A telescoping arm slides in a 40 mm square steel sleeve with 2 mm walls and outer corners rounded to 3 mm, and is locked by a bought index plunger. This part holds the plunger on the sleeve's side, over a 17 mm hole in the wall. The plunger has an M16 × 1.5 thread 26 mm long, an 8 mm thick lock nut and an 8 mm pin, and its thread should end level with the wall's inner face. The pin holds 495 N along the sleeve. Each tool has two, so 24 are made a year.

The sleeve's 2 mm wall would give an M16 × 1.5 thread barely more than one turn, so the thread needs a block of its own. It is sawn from S355 bar, tapped through, welded on and painted with the sleeve.

The plunger fixes the height. From 26 mm of thread, 8 mm goes to the lock nut and 2 mm to the wall, which leaves 16 mm. That is more than ten turns, and the thread ends level with the wall's inner face, clear of the sliding bar.

The block is 30 mm square. This leaves 7 mm of steel beside the thread at its thinnest, and 5 mm to each side of the sleeve. The sleeve's rounded corners take 3 mm of that, so 2 mm of flat is left for the weld. That is room for a fillet with 2 mm legs, which suits the 2 mm wall: its two 30 mm runs along the sleeve, 1.4 mm thick at the throat, carry the 495 N at about 6 N/mm².

CAD program (CadQuery, mm):

```python
"""Sleeve boss."""

import cadquery as cq

SLEEVE_BOSS = 30
SLEEVE_BOSS_H = 16

length = SLEEVE_BOSS
width = SLEEVE_BOSS
height = SLEEVE_BOSS_H
thread = 16

result = (
    cq.Workplane("XY")
    .rect(length, width)
    .circle(thread / 2)
    .extrude(height)
)
```
